This panel closes the lower front of a waist-high cleaning robot, above a scanner slit. Heights count from the floor, and widths from the machine's middle plane. The slit ends at 255 mm, a dark window shows from 421 mm up, and the side panels begin 145 mm to either side. The outer face continues theirs: nearly upright, 337 to 339 mm ahead of the machine's axis, and curved in plan to a radius of about 330 mm. Behind it, the window laps down to 397 mm, and an 80 mm wide mounting foot stands from 265 to 305 mm. Both hold to it without visible fasteners, and their faces lie 4.2 mm under the outer surface. It sees hands, wiping and the odd suitcase indoors, but carries little weight besides its own. We need 50 a year.

The panel is a plain curved strip that must match its neighbours' surface and take glue behind. I vacuum form it from ABS sheet and paint it; at 50 a year a forming tool is affordable where an injection mould isn't.

It is 288 mm wide, which leaves a 1 mm seam to each side panel, and 166 mm high, from the slit to the window. All four edges are straight, so a saw trims them and no routing jig is needed. There are no holes, because window and foot are bonded.

The wall is 4 mm. With the glued parts 4.2 mm under the surface, 0.2 mm is left for adhesive. The curve falls back 32 to 34 mm between the middle and the side edges, which stiffens the strip without ribs.

The model, in build123d:

```python
"""Chin panel."""

import functools
import math
from build123d import *

SKIN = [(230, -339, 338, 338, 0), (450, -337, 309, 321, 1), (650, -333, 276, 302, 3), (780, -327, 257, 284, 5), (860, -317, 246, 262, 5),
        (940, -286, 218, 217, 6), (1000, -238, 170, 167, 5), (1050, -174, 96, 107, 3), (1080, -103, 20, 44, 2)]
WALL = 4
SEAM = 1
SLIT_HIGH = 255
CHIN_TOP = 421
CHIN = 145
CUT, KEEP = Mode.SUBTRACT, Mode.INTERSECT


@functools.cache
def skin_curves():
    run = [0]
    for a, b in zip(SKIN, SKIN[1:]):
        run.append(run[-1] + math.hypot(b[0] - a[0], b[3] - a[3]))
    return [Edge.make_spline([row[k:k + 3] for row in SKIN], parameters=[s / run[-1] for s in run]).geom_adaptor() for k in (0, 2)]


def skin_point(t, degrees):
    """t runs from the lowest section (0) to the highest (1), the angle from the back round by +y."""
    (z, front, back), (_, half, full) = (Vector(curve.Value(t)) for curve in skin_curves())
    a = math.radians(degrees)
    swell = 1 + full / 200 * math.sin(2 * a) ** 2 * (1 + math.cos(a))
    return Vector((front + back) / 2 + swell * (back - front) / 2 * math.cos(a), swell * half * math.sin(a), z)


def skin_normal(t, degrees):
    return (skin_point(t, degrees + 0.1) - skin_point(t, degrees - 0.1)).cross(skin_point(min(t + 0.001, 1), degrees) - skin_point(max(t - 0.001, 0), degrees)).normalized()


def under_skin(t, degrees, depth):
    return skin_point(t, degrees) - skin_normal(t, degrees) * depth


def levelled(ring):
    return [Vector(p.X, p.Y, ring[0].Z) for p in ring]


def lofted(rings):
    return Solid.make_loft([Wire(Edge.make_spline(list(ring), periodic=True, parameters=list(range(len(ring) + 1)))) for ring in rings])


@functools.cache
def skin(depth, sections=24, points=32):
    """The solid body that lies so deep under the outer face."""
    rings = [[under_skin(k / (sections - 1), 360 * j / points, depth) for j in range(points)] for k in range(sections)]
    return lofted([levelled(rings[0]), *rings[1:-1], levelled(rings[-1])])


def strip_outline(low, high):
    with BuildSketch() as outline:
        with Locations((0, (low + high) / 2)):
            Rectangle(2 * (CHIN - SEAM), high - low)
    return outline.sketch


outline = strip_outline(SLIT_HIGH, CHIN_TOP)
plane = Plane.YZ
reach = -400
depth = 0
wall = WALL

with BuildPart() as part:
    with BuildSketch(plane):
        add(outline)
    extrude(amount=abs(reach), dir=plane.z_dir * math.copysign(1, reach))
    add(skin(depth), mode=KEEP)
    add(skin(depth + wall), mode=CUT)

result = part.part
```
